Packing crumbs get into the two network sockets on top of our servo drive, and many customers never use those sockets. We want one stopper for both, which stays in during shipping and comes out by hand.

Datum: the midpoint between the two mouths, on the sockets' face. The mouths are 11.7 x 6.9 mm, with centres 7.875 mm to either side along their long edge, and 12 mm deep. In one long edge each has a latch notch, 4 mm wide, which reaches 5.5 mm from the mouth's centre. The face lies 3.2 mm below the top of the drive's housing, in an opening that leaves 14.7 mm to each end and 5.9 mm to the nearer side. The cabinet is at up to 40 C. Make 20,000 a year.

The stopper must grip two hard mouths without tools or latches, so it's one piece of pressed silicone. Its two pegs are 11.9 x 7.1 mm, 0.2 mm over the mouths, and squeeze in. They go 5 mm deep, well short of the sockets' 12 mm.

A 1.2 mm flange of 28.4 x 11.2 mm covers both mouths, with just 0.1 mm to spare over their latch notches, and clears the housing's opening all round. As the sockets lie 3.2 mm down, the grip is 12.2 mm high and stands 9 mm out of the housing.

The grip is 26 mm long. Its web narrows to 2.6 mm at mid-height under a 3.8 mm wide bar, which gives fingers something to pull against, and six ribs stiffen it. The mould parts along the grip's length, so the narrow waist comes free.

The part in build123d (millimetres):

```python
"""Dust plug. x runs along the two sockets, y across them; z = 0 is their face."""

from build123d import *

NET_PORT_PITCH = 15.75
NET_MOUTH = (11.7, 6.9)
GRIP_L, GRIP_H = 26, 12.2  # the dust plug's grip


def block(x0, x1, y0, y1, z0, z1, mode=Mode.ADD):
    """A box between limits."""
    with Locations((x0, y0, z0)):
        Box(x1 - x0, y1 - y0, z1 - z0, align=Align.MIN, mode=mode)


def outline(points, plane=Plane.XY):
    """A closed sketch through corners (x, y) or (x, y, radius)."""
    corners = [Vector(p[:2]) for p in points]
    if sum(a.cross(b).Z for a, b in zip(corners, corners[1:] + corners[:1])) < 0:
        corners.reverse()
    with BuildSketch(plane) as sketch:
        Polygon(*corners, align=None)
        for x, y, radius in (p for p in points if len(p) == 3):
            fillet(sketch.vertices().sort_by_distance((x, y, 0))[0], radius)
    return sketch.sketch


def rectangle(x0, x1, y0, y1, radius=0, plane=Plane.XY):
    return outline([(x, y, radius) if radius else (x, y) for x, y in ((x0, y0), (x1, y0), (x1, y1), (x0, y1))], plane)


def side(x):
    """A plane across the grip, square to x; its x and y are the plug's y and z."""
    return Plane.YZ.offset(x)


flank = [(5, 1.2), (5, 2.5), (1.5, 7.5, 5), (2.2, GRIP_H, 0.5)]
web = [(2.8, 1.2), (1.2, 7.5, 5), (1.9, GRIP_H - 0.2)]
both = lambda half: half + [(-p[0], *p[1:]) for p in half[::-1]]
with BuildPart() as plug:
    extrude(rectangle(-GRIP_L / 2 - 1.2, GRIP_L / 2 + 1.2, -5.6, 5.6, 1), 1.2)
    extrude(outline(both(web), side(0)), GRIP_L / 2, both=True)
    for x in (-13, -10.4, -7.8, 6.3, 8.9, 11.5):
        extrude(outline(both(flank), side(x)), 1.5)
    block(-GRIP_L / 2, GRIP_L / 2, -1.9, 1.9, GRIP_H - 1.5, GRIP_H)
    with GridLocations(NET_PORT_PITCH, 0, 2, 1):
        block(-NET_MOUTH[0] / 2 - 0.1, NET_MOUTH[0] / 2 + 0.1, -NET_MOUTH[1] / 2 - 0.1, NET_MOUTH[1] / 2 + 0.1, -5, 0)

result = plug.part
```
